Light enters or leaves a small liquid cell through this piece, which also seals one end of the sample chamber. With the foot and the upright axis as datums, it lies on a flat fused-silica core face 5 mm from the axis, 10 mm wide and 20 mm high; the chamber opens in that face as a slot 3 mm wide, from 10 to 20 mm up. Black plates cover both upright edges, a black wall stands on top, and the outside must be flush at 6.25 mm from the axis. The empty cell, with two such pieces in the beam, must pass 75% of the light from 220 to 1,100 nm. The foot slides into a holder's pocket, and a thumb can send 50 N down through the piece. It sees ethanol and 121 °C steam. We need 4,000 a year.

Ordinary optical glass absorbs at 220 nm, so this is clear, UV-grade quartz glass. It also expands like the core, so it can be fused on without glue. Each surface reflects about 4.4% at 220 nm. The four surfaces of two windows leave 0.956⁴ = 84%.

The neighbours set a plain rectangle, 10 × 20 × 1.25 mm, which is diced from wafer. The inner face is polished while loose, and the outer face on the finished cell.

The outer foot edge has a 0.4 mm bevel to lead into the pocket. That leaves 0.85 × 10 = 8.5 mm² at the foot, so 50 N gives 5.9 MPa in compression. The other outer edges have only 0.1 mm against chips, because the top bevel takes its height from the clear aperture.

CAD program (build123d, mm):

```python
"""Window. Clear plate that closes one end of the chamber.

It is drawn lying flat: foot on y = 0, height along y, inner face on z = 0 (5 mm from the cell's axis), outer face up.
"""

from build123d import *

WIDTH = 12.5  # standard cuvette, for a holder of 12.65 to 13
PATH = 10  # standard light path between the windows; also the width of this piece
WALL = (WIDTH - PATH) / 2
BEAM_Z = 15  # standard beam height; the aperture is centred on it
SLOT_H = 10
SEAM_Z = BEAM_Z + SLOT_H / 2  # top of this piece, where the black wall stands on it
END_BEVEL = 0.4  # outer foot edge
SEAM_BEVEL = 0.1
ON_END = (Align.CENTER, Align.MIN)


def top_edges(part):
    return part.faces().sort_by(Axis.Z)[-1].edges()


def block(height, thickness):
    """A plain piece as wide as the light path."""
    with BuildPart() as piece:
        with BuildSketch():
            Rectangle(PATH, height, align=ON_END)
        extrude(amount=thickness)
    return piece.part


height = SEAM_Z
side_bevel = SEAM_BEVEL

with BuildPart() as plate:
    add(block(height, WALL))
    chamfer(top_edges(plate).sort_by(Axis.Y)[0], END_BEVEL)
    chamfer(top_edges(plate).sort_by(Axis.Y)[-1], SEAM_BEVEL)
    if side_bevel:
        chamfer(top_edges(plate).filter_by(Axis.Y), side_bevel)

result = plate.part
```
